- An eye by which a 34 kg walking-training machine hangs from an overhead hoist; two per machine, 80 a year.
- Datum: the lower of two 6.6 mm holes in an upright 5 mm aluminium plate. The second hole is 20 mm above it.
- The lug lies on the plate's front face. M6 button screws, 12 mm long, come through from behind.
- A plastic shell behind the plate rises to 38 mm above the datum; the hook must pass over it.
- The strap's snap hook has a 10 mm round bar.
- Load: one strap may catch the whole machine. Doubled for the jerk, that is about 670 N upward.
- Indoors, wiped with disinfectant, and hooked and unhooked many times a day.

A hook rubbing in the eye all day would soon wear through a coating, so I use bare stainless 304, passivated. The shape is flat, which suits laser cutting; the two M6 threads are tapped in a jig afterwards.

The thickness is 8 mm. The screws pass through 5 mm of plate, so 7 mm of thread engages and the tips stay inside the lug. No nuts are needed.

The eye is 13 mm, which gives a 10 mm bar room to swivel. Its centre is 49 mm above the lower screw, so its lower edge clears the shell by 4.5 mm. The lug is 26 mm wide with a round top, leaving 6.5 mm of metal round the eye. With 670 N on two sections of 6.5 × 8 mm the stress is 6 MPa; wear and handling set the size, not strength.

The model, in CadQuery:

```python
"""Hoist lug."""

import cadquery as cq

HOIST_LUG = (26, 386, 458, 13)
HOIST_LUG_T = 8
LUG_BOLT_Z = (396, 416)


def make_hoist_lug():
    """The eye for the snap hook of an overhead strap. y is up; the origin is in the middle of the lower edge, 10 below the datum.
    The heights in the constants count from the machine's hip axis, which puts the datum at 396."""
    width, low, high, eye = HOIST_LUG
    eye_y = high - low - width / 2
    return (
        cq.Workplane("XY")
        .moveTo(-width / 2, 0)
        .lineTo(width / 2, 0)
        .lineTo(width / 2, eye_y)
        .threePointArc((0, high - low), (-width / 2, eye_y))
        .close()
        .extrude(HOIST_LUG_T)
        .edges("|Z and <Y")
        .fillet(3)
        .faces(">Z")
        .workplane(origin=(0, 0, 0))
        .pushPoints([(0, eye_y)])
        .hole(eye)
        .faces(">Z")
        .workplane(origin=(0, 0, 0))
        .pushPoints([(0, z - low) for z in LUG_BOLT_Z])
        .hole(6)
    )


result = make_hoist_lug()
```
